- Job: the top of an operator's control box, and the plate by which the whole box hangs from a swivel.
- It is welded inside a U-shaped shell of 2 mm sheet, 450 wide and 180 deep outside, with an inner bend radius of 2. Datum: the swivel's axis, midway in both directions.
- The swivel's flange sits on top. Four M6 by 30 screws on a 136 mm circle come down through its 24 mm.
- Cables enter through a 60 mm bore on the axis.
- An 8 by 14 pin, 50 mm from the axis, must stand 6 mm above the top to stop the swivel.
- Load: 35 kg hanging, and a 200 N pull on a handle 620 mm below, up to 200 mm to the side.
- 30 a year, powder-coated.

All of the box hangs here, so this piece is much thicker than the 2 mm sheet around it. The pull on the handle makes 200 × 0.62 = 124 N m. The screws stand 96 mm apart in pairs, so each takes about 650 N, plus 86 N of weight. They have 6 mm of screw left for the thread, so the plate must be at least that thick.

The pin settles it at 8 mm. Fourteen long, with 6 mm standing out, it has the full 8 mm for its seat. Against the stop it sees 200 × 0.2 / 0.05 = 800 N. That acts about 3 mm above the plate and tilts the pin, so the mouth of the seat bears the most: 800 × (4 × 8 + 6 × 3) / (8 × 8²), or about 80 MPa. S235 yields at 235 MPa, so the seat holds.

The outline is 446 by 178 mm, to fit inside the shell, with two rounded corners. It is laser-cut from S235, then the pin's hole is finished to 7.97 mm for a tight fit and the four M6 threads are tapped.

CAD program (build123d, mm):

```python
"""Box roof. y = 0 is the outer face of the shell's closed side, so the swivel's axis is at x = 0, y = -90; the top is z = 8."""

import math
from types import SimpleNamespace as Sizes
from build123d import *

def polar(radius, angle):
    return radius * math.cos(math.radians(angle)), radius * math.sin(math.radians(angle))


def ring(circle, count, start=0):
    return [polar(circle / 2, start + 360 * k / count) for k in range(count)]


DOWEL_SEAT = 7.97
KNUCKLE = Sizes(d=120, h=128, root=175, flat=44, axis=68, pin=60, bush=70, collar=3, seat=48, stop=50, catch=9, groove=26, way=32, bore=36, race=59.98)
SWIVEL_BOLTS = ring(136, 4, 45)
BOX = Sizes(top=1620, w=450, h=550, d=180, t=2, end=8, hinge=-1, lock=490, sill=0)
STEEL = "mild steel S235"
WHITE = "#e6e5e0 paint"
UP = Location()
CUT = Mode.SUBTRACT


def outline(corners, t, face=UP, mode=Mode.ADD):
    """A prism on corners (x, y), or (x, y, radius) where they are rounded."""
    with BuildSketch(Plane(face)) as sketch:
        Polygon(*[c[:2] for c in corners], align=None)
        for x, y, radius in (c for c in corners if len(c) == 3):
            fillet(sketch.vertices().sort_by_distance((x, y, 0))[0], radius)
    extrude(sketch.sketch, t, dir=Plane(face).z_dir, mode=mode)


def both_sides(half):
    """The corners of an outline that is symmetric about its y axis."""
    return [*half, *[(-c[0], *c[1:]) for c in reversed(half)]]


def disc(d, z0, z1, at=((0, 0),), face=UP, mode=Mode.ADD):
    with Locations(*[face * Pos(x, y, (z0 + z1) / 2) for x, y in at]):
        Cylinder(d / 2, abs(z1 - z0), mode=mode)


def holes(d, at=((0, 0),), face=UP, depth=None):
    if depth:
        return disc(d, -depth, 0, at, face, CUT)
    with Locations(*[face * Pos(x, y) for x, y in at]):
        Hole(d / 2)


PIECES = {}


def title(make):
    words = [w.upper().replace("X", "x") if any(c.isdigit() for c in w) else w for w in make.__name__.split("_")[1:]]
    return " ".join([words[0].capitalize(), *words[1:]])


def listed(**entry):
    def enter(make):
        PIECES[title(make)] = entry if "bought" in entry else {"folder": make.__name__[5:], **entry}
        return make
    return enter


def made(material, finish):
    return listed(material=material, finish=finish)


def case_end(case):
    outline(both_sides([(case.w / 2 - case.t, -case.d), (case.w / 2 - case.t, -case.t, case.t)]), case.end)


@made(STEEL, WHITE)
def make_box_roof():
    with BuildPart() as p:
        case_end(BOX)
        middle = Pos(0, -BOX.d / 2)
        holes(60, face=middle)
        holes(6, SWIVEL_BOLTS, middle)
        holes(DOWEL_SEAT, [(KNUCKLE.stop, 0)], middle)
    return p.part


result = make_box_roof()
```
